- What it does: guides the rod of a small air cylinder, so that a bellows further down takes no side load.
- Datum: the closed upper end of its seat, z = 0, down positive.
- Seat: 20 mm H7 in an aluminium cover, 14 mm deep and open at the bottom. At z = 0 a shoulder narrows it to 16.3 mm.
- Rod: hard chromed steel, 15.9 mm before chroming, sliding 30 mm each way for 100,000 cycles.
- Room below the seat: a 25 mm hole round the rod, from z = 16 to 18, then wider space down to z = 60.
- The rod seal lies above, so no air pressure acts on the bush. Rod friction pulls it both ways.
- Up to 70 °C, lightly greased.
- Quantity: 2,000 a year.

A chromed rod wants a softer bearing that stands sparse grease, so I choose CuSn12 bronze, turned from bar with bore and outside in one chucking.

Nothing below the seat can hold the bush, so the press fit must. The outside is made 20.035 to 20.056 mm. In an H7 seat, 20.000 to 20.021, it is 0.014 to 0.056 mm tight at 20 °C. At 70 °C the aluminium has outgrown the bronze by between 0.005 and 0.006 mm, which still leaves at least 0.008 mm. The shoulder stops it upward.

The length is 20 mm, or 1.25 times the bore, to keep the rod from tilting. Of this, 14 mm fills the seat and 6 mm hangs below, through the 25 mm hole with 2.5 mm of room all round.

The bore is 16 mm, which gives 0.1 mm of play on the rod before the rod's chrome and the press fit take about half of it. At the upper end, which enters the seat first, the outside and the bore are chamfered 0.5 mm.

The part in build123d (millimetres):

```python
"""Bush. Here z = 0 is its lower end and z runs up; its upper end, at the seat's shoulder, is at z = 20."""

from build123d import *

SEAM = 0.5
ROD_D = 16
BUSH_D = 20
BUSH_TIGHT = 0.04
BUSH_L = 20


def add_round(d, z0, z1, mode=Mode.ADD):
    with Locations((0, 0, (z0 + z1) / 2)):
        Cylinder(d / 2, abs(z1 - z0), mode=mode)


def rims(piece, *places):
    """The round edges at each (diameter, z)."""
    return [e for e in piece.edges().filter_by(GeomType.CIRCLE) for d, z in places
            if abs(2 * e.radius - d) < 0.01 and (e.arc_center - (0, 0, z)).length < 0.01]


with BuildPart() as bush:
    add_round(BUSH_D + BUSH_TIGHT, 0, BUSH_L)
    Hole(ROD_D / 2)
    chamfer(rims(bush, (BUSH_D + BUSH_TIGHT, BUSH_L), (ROD_D, BUSH_L)), SEAM)

result = bush.part
```
